On a tug's platform, hoses must follow a sliding ramp without dragging on the floor. Two of these links, hinged end to end, fold and unfold between a fixed post and the ramp.

- The ramp's pin moves in a straight line, from 111 to 561 mm away from the post.
- Sideways room for the fold: 400 mm.
- Joints: shoulder screws, 8 mm diameter and 10 mm long, with M6 thread. A 1.6 mm nylon washer shares the shoulder's length with the part that turns on it.
- Each link carries two 8 mm hoses and a 4 mm cable. Their weight is the only load.
- Both links are to be the same piece; wet surroundings.
- 80 a year.

The links must never pull straight, or they could lock or fold the wrong way. At 561 mm each has to span 280.5 mm. With 310 mm between holes the elbow still stands 132 mm off the line. Fully closed, it stands 305 mm off, within the room.

Thickness follows from the screw: 10 mm of shoulder, less the washer, leaves 8.4 mm. A plate of 8 mm turns freely with 0.4 mm of play.

One end has a reamed 8.1 mm hole that turns on a shoulder. The other is tapped M6 and holds the next screw, so the same piece serves in both places and no nuts stick out. Three 9 mm holes along the 26 mm wide bar take cable ties.

Laser-cut S235 is ample for the weight of hoses. The outline's edges are chamfered by 0.3 mm to spare the hoses, and the link is zinc-plated. The three tie holes are chamfered by 0.3 mm on both faces too, before the link is plated: sharp mouths could cut the ties and chafe the hoses tied over them.

CAD program (CadQuery, mm):

```python
"""Hose link."""

import cadquery as cq

EDGE_BREAK = 0.3
LINK_L = 310
LINK_W = 26
LINK_T = 8
LINK_PIN = 8

result = (
    cq.Workplane("XY")
    .center(LINK_L / 2, 0)
    .slot2D(LINK_L + LINK_W, LINK_W)
    .extrude(LINK_T)
    .faces(">Z")
    .workplane(origin=(0, 0, 0))
    .pushPoints([(LINK_L * k / 4, 0) for k in (1, 2, 3)])
    .hole(9)  # for cable ties; bored first, so that their mouths are chamfered too
    .faces("|Z")
    .edges()
    .chamfer(EDGE_BREAK)
    .faces(">Z")
    .workplane(origin=(0, 0, 0))
    .hole(LINK_PIN + 0.1)
    .faces(">Z")
    .workplane(origin=(LINK_L, 0, 0))
    .hole(6)
)
```
